A tape magazine weighing 50 N full slides forward out of its module on this guide, by hand, with 20 N at most and no lubricant. From the module's middle, front and underside, the magazine fills x -101.4 to -220.4, y 19 to 610 and z 2.9 to 127.1, but its back is recessed to x -206.4 from z 18 to 112, save for the lock's strike, and its floor ends at y 601.5 between x -129.4 and -191.4; its lowest cartridges leave toward the shaft at z 6.2, and the shaft beyond x -97.5 stays clear. The guide lies against a wall at x -221.8, between the wall's two 16 mm flanges at z 1.2 and 128.8, with fixings at y 36, 186, 336 and 486, z 36 and 104, and at y 586, z 41 and 62; it rests at z 1.2 on a strip at y 4 to 17.6 and on a floor from y 597, fixed there at x -135 and -185, y 606. A lock fills y 28 to 120, z 44 to 96, three 1.8 mm leads run back from it near z 54, and a 0.4 mm flat cable passes underneath at x -113; 4,000 a year.

Four faces must guide the magazine: under, over, behind and at its mouth. One galvanised sheet, 1.21 mm thick, punched and folded, gives them all.

The magazine runs on two pressed ribs 0.45 mm high, at x -113 and -203. At a friction coefficient of 0.3 the pull is 0.3 x 50 = 15 N while the weight lies over the ribs, for about the first half of the way out. From there the other hand must carry the front, and the instructions for use must say so. Otherwise the magazine tips up against the top flange and drags there too: once its weight hangs out by a sixth of the length still on the ribs, the pull is 0.3 x 50 x (1 + 2/6) = 20 N, and it goes on rising. The hollow under the inner rib takes the flat cable.

A lip at x -99.5 keeps the magazine out of the shaft. It ends at z 5.5, 0.7 mm under the lowest cartridges, and stiffens the floor's free edge between its front and rear supports. Side play is 0.7 mm at the lip and 0.2 mm at the web; the top flange leaves 0.5 mm.

The web is cut away round the lock. Four open hooks lanced from it hold the leads, so they can be laid in with their plugs on. A tongue runs forward to y 11 and rests on the front strip.

The model, in CadQuery:

```python
"""Left liner."""

from math import radians, sqrt, tan
import cadquery as cq

T = 1.21
K = 2 * T
RIVET_HOLE = 3.3
HALF = 223
INNER = HALF - T
LEDGE_Z, LEDGE_W = 130, 16
LINER_RIVETS = [(36 + 150 * k, z) for k in range(4) for z in (36, 104)] + [(586, 41), (586, 62)]
TONGUE_RIVETS = [(-x, 606) for x in (135, 185)]
TIE_Y = (150, 290, 430, 570)
LEAD_Z = 54
LINER_X, LINER_Y, RUNNER_X, RUNNER_H = INNER - T, (23, 611), (113, 203), 0.45
LIP_X, LIP_Y, LIP_H = 99.5, (40, 606), 4.3  # the lowest cartridges pass over it
BAR_HALF = 108
LOCK_PLATE = (28, 120, 44, 96)


def block(x0, x1, y0, y1, z0, z1):
    return cq.Workplane("XY", origin=(x0, y0, z0)).box(x1 - x0, y1 - y0, z1 - z0, centered=False)


# Guides the magazine with two runners under it, a lip at its mouth, a web behind it and a flange over it
(y0, y1), top = LINER_Y, LEDGE_Z - T
bend = K - INNER
guide = (
    cq.Workplane("XZ", origin=(0, y0, 0))
    .moveTo(-LIP_X - K, T)
    .lineTo(bend, T)
    .tangentArcPoint((-INNER, T + K), relative=False)
    .lineTo(-INNER, top - K)
    .tangentArcPoint((bend, top), relative=False)
    .lineTo(13 - INNER, top)
    .lineTo(13 - INNER, top - T)
    .lineTo(bend, top - T)
    .tangentArcPoint((-LINER_X, top - K), relative=False)
    .lineTo(-LINER_X, T + K)
    .tangentArcPoint((bend, 2 * T), relative=False)
    .lineTo(-LIP_X - K, 2 * T)
    .close()
    .extrude(y0 - y1)
)
guide = guide.union(block(LEDGE_W - HALF, -LIP_X - K, 11, y0, T, 2 * T))

# Openings in the web
guide = guide.cut(block(-INNER, -LINER_X, y0, LOCK_PLATE[1] + 2, LOCK_PLATE[2] - 2, LOCK_PLATE[3] + 2))
web_openings = (
    cq.Workplane("YZ", origin=(-INNER, 0, 0))
    .pushPoints([(y + 10, 82) for y in (220, 360, 500)])
    .rect(60, 28)
    .pushPoints([(y + 35, 28) for y in (220, 360, 500)])
    .rect(30, 24)
    .pushPoints([(y, 82) for y in TIE_Y])
    .circle(12 / 2)
    .pushPoints(LINER_RIVETS)
    .circle(RIVET_HOLE / 2)
    .extrude(T)
)
guide = guide.cut(web_openings)

# Openings in the floor
floor_openings = (
    cq.Workplane("XY", origin=(0, 0, T))
    .pushPoints([(-168, y) for y in range(90, 600, 110)])
    .slot2D(40, 20, 90)
    .pushPoints(TONGUE_RIVETS)
    .circle(RIVET_HOLE / 2)
    .extrude(T)
)
guide = guide.cut(floor_openings)
# a cable duct behind the guide reaches x -108, and comes 3 forward before it lifts out
guide = guide.cut(block(-BAR_HALF - 2, -LIP_X, LIP_Y[1], y1, T, 2 * T))

# Lip
lip = (
    cq.Workplane("XZ", origin=(0, LIP_Y[0], 0))
    .moveTo(-LIP_X, T + LIP_H)
    .lineTo(-LIP_X, T + K)
    .tangentArcPoint((-LIP_X - K, T), relative=False)
    .lineTo(-LIP_X - 2 * K, T)
    .lineTo(-LIP_X - 2 * K, 2 * T)
    .lineTo(-LIP_X - K, 2 * T)
    .tangentArcPoint((-LIP_X - T, T + K), relative=False)
    .lineTo(-LIP_X - T, T + LIP_H)
    .close()
    .extrude(LIP_Y[0] - LIP_Y[1])
)
guide = guide.union(lip)

# Runners, embossed from below
middle, length = sum(LINER_Y) / 2 + 8, LINER_Y[1] - LINER_Y[0] - 36
for x in RUNNER_X:
    runner = (
        cq.Workplane("XY", origin=(-x, middle, T))
        .rect(4 + 2 * RUNNER_H, length + 2 * RUNNER_H)
        .extrude(RUNNER_H, taper=45)
    )
    guide = guide.cut(runner).union(runner.translate((0, 0, T)))

# open hooks for the leads
w, l, h = 6, 14, 3.5
root, lap, end = -l / 2, T / 2 * tan(radians(22.5)), l / 2 + h - h * sqrt(2)
hook = (
    cq.Workplane("XZ", origin=(-LINER_X, 0, LEAD_Z))
    .polyline([
        (0, root - lap),
        (h, root + h - lap),
        (h, end),
        (h - T, end),
        (h - T, root + h + lap),
        (-T, root + lap),
        (-T, root - lap),
    ])
    .close()
    .extrude(w / 2, both=True)
)
for y in TIE_Y:
    guide = guide.cut(block(-INNER, -LINER_X, y - w / 2, y + w / 2, LEAD_Z - l / 2, LEAD_Z + l / 2))
    guide = guide.union(hook.translate((0, y, 0)))

result = guide
```
